A toy robot's claw has two sprung jaws, and the shorter is made of two mirror-image halves that meet in its middle plane; this is the upper half. Measured from pivot and middle plane, a 3 mm steel pin carries the jaw between lugs whose inner faces stand 7.3 mm from the plane beside the pivot and 7.18 mm at the tail's end. The pin is grooved over its whole length, to bite into the lugs, and measures 3.15 to 3.25 mm across its ridges. The jaw swings 28° outward. A coil spring of 5.6 mm bore pushes on its tail, 10 mm behind the pivot and 2 mm inward, with 7.7 N shut and about 18 N open. A fixed stop 2.1 mm outward of the pivot, behind it, catches the tail when shut. The opposing tip then stands 5 mm inward of this pivot and 51 to 57 mm ahead. A 2 mm pin, 16 mm long, is available to line up the halves. The jaw grips 50 g, and 100,000 are needed a year.

The tips have to come close together when the stop is reached, so the finger curves forward for 56 mm and ends 4.3 mm inward of the pivot, 0.7 mm from its opponent. The spring's 7.7 N at 10 mm becomes about 1.4 N at the tip.

A solid finger would sink in the mould. Each half is therefore a tray with 1.5 mm walls, 14 mm deep and open toward its twin, and together they make a closed finger. Blue ABS is stiff enough for this grip, and the tray pulls straight from an injection mould.

The root is only 6.9 mm wide and clears the lug by 0.4 mm beside the pivot and 0.28 mm at the tail's end. It holds the pivot bore, 3.3 mm at the middle plane and 3.4 mm at the outer face, and a tail 13 mm long with half of a conical peg that keeps the spring in place. A bore of 3.17 mm at the middle plane would clear a plain 3 mm pin, but it is up to 0.08 mm less than this pin's ridges, which would bite into it and make the jaw bind. At 3.3 mm the ridges have 0.05 to 0.15 mm of play. The lower half needs the same bore, which is asked of its designer. A boss at the knuckle takes half the length of the 2 mm pin, which lines up the halves while they are glued. One pin leaves them free to turn about it, so a rod that just fits the pivot bores goes through both until the glue has set. The joint lines on the outside are decoration.

The model, in CadQuery:

```python
"""Short finger upper."""

import math
import cadquery as cq

DRAFT = 0.7
GROOVE_WIDTH, GROOVE_DEPTH = 1.1, 0.6
CORNER_R = 0.8
PIN_D = 2
FINGER_WIDTH, FINGER_ROOT, FINGER_KNUCKLE = 14, 6.9, (12, 24)
FINGER = [(0, 8.5), (9, 4.5), (15, 11), (19, 24), (17, 36), (10, 47), (-1, 56), (-4.3, 51), (3, 42), (6, 33), (5.5, 22)]


def outline(points, z, grow=0.0):
    """A wire through the corners at z, its sides moved outward by grow."""
    spots, count = [cq.Vector(*p) for p in points], len(points)
    ways = [(spots[(k + 1) % count] - spots[k]).normalized() for k in range(count)]
    outward = [cq.Vector(w.y, -w.x, 0) for w in ways]
    spots = [spots[k] + (outward[k - 1] + outward[k]) * (grow / (1 + ways[k - 1].dot(ways[k]))) for k in range(count)]
    return cq.Wire.makePolygon([cq.Vector(s.x, s.y, z) for s in spots], close=True)


def slab(points, corner, z0, z1, taper=0.0):
    """A plate with rounded corners from z0 to z1; it narrows on the way by taper degrees."""
    sketch = cq.Sketch().polygon([*points, points[0]]).vertices().fillet(corner)
    return cq.Workplane(origin=(0, 0, z0)).placeSketch(sketch).extrude(z1 - z0, taper=taper)


def peg(x, y, d, z0, z1, draft=DRAFT):
    """A round boss or hole along Z, d across at z0, that widens toward z1 by the draft."""
    high = abs(z1 - z0)
    d_end = d + 2 * high * math.tan(math.radians(draft))
    return cq.Solid.makeCone(d / 2, d_end / 2, high, cq.Vector(x, y, z0), cq.Vector(0, 0, math.copysign(1, z1 - z0)))


def finger_form(wall):
    """X outward and Y forward from the pivot; the fingers of a jaw lie hollow side to hollow side."""
    levels = [(-int(bool(wall)), -wall), (FINGER_WIDTH - 2.6 - wall * 0.5, -wall - 0.35), (FINGER_WIDTH - wall, -wall * 0.55 - 1.7)]
    form = cq.Solid.makeLoft([outline(FINGER, z, grow) for z, grow in levels], True)
    if not wall:
        return form
    rims = [
        edge
        for z, _ in levels[1:]
        for edge in form.Edges()
        if abs(edge.startPoint().z - z) < 1e-3 and abs(edge.endPoint().z - z) < 1e-3
    ]
    return form.fillet(CORNER_R, rims)


(x, y), joints = FINGER_KNUCKLE, [[(19, 37), (4, 32)], [(9, 52), (1, 41)]]

root = slab([(-2, -13), (2, -13), (2, -8), (5, -3), (10, 8), (2, 11), (-4.6, 2.5), (-4.6, -2.5), (-2, -6)], 1, 0, FINGER_ROOT, 1)

# seat of the spring
seat = cq.Workplane(obj=cq.Solid.makeCone(2.5, 1.8, 2.6, cq.Vector(-1, -10, 0), cq.Vector(-1, 0, 0))).intersect(
    cq.Workplane(origin=(0, -10, 0)).box(20, 20, 20, centered=(True, True, False))
)

hollow = cq.Workplane(obj=finger_form(1.5)).cut(cq.Workplane(obj=peg(x, y, 4.6, 0, 16)))

part = (
    cq.Workplane(obj=finger_form(0))
    .union(cq.Workplane(obj=peg(x, y, 8, FINGER_WIDTH + 1, FINGER_WIDTH - 1, 15)))
    .union(root)
    .union(seat)
    .cut(hollow)
)

# The pivot bore is 3.3 across at the middle plane, to clear the ridges of the grooved pin
part = (
    part.cut(cq.Workplane(obj=peg(0, 0, 3.28, -1, 8, 0.55)))
    .cut(cq.Workplane(origin=(x, y, -1)).circle((PIN_D + 0.05) / 2).extrude(9.2))
    .cut(cq.Workplane(origin=(x, y, FINGER_WIDTH)).circle(1.5).extrude(2))
    .cut(slab([(3.5, 1.5), (5.5, 6), (2, 6.5), (0, 3.8)], 0.6, -1, FINGER_ROOT - 1.6, 1))
)

# Panel lines
for (x0, y0), (x1, y1) in joints:
    groove = (
        cq.Workplane(origin=((x0 + x1) / 2, (y0 + y1) / 2, FINGER_WIDTH - GROOVE_DEPTH))
        .slot2D(math.hypot(x1 - x0, y1 - y0) + GROOVE_WIDTH, GROOVE_WIDTH, math.degrees(math.atan2(y1 - y0, x1 - x0)))
        .extrude(2 + GROOVE_DEPTH)
    )
    part = part.cut(groove)

result = part
```
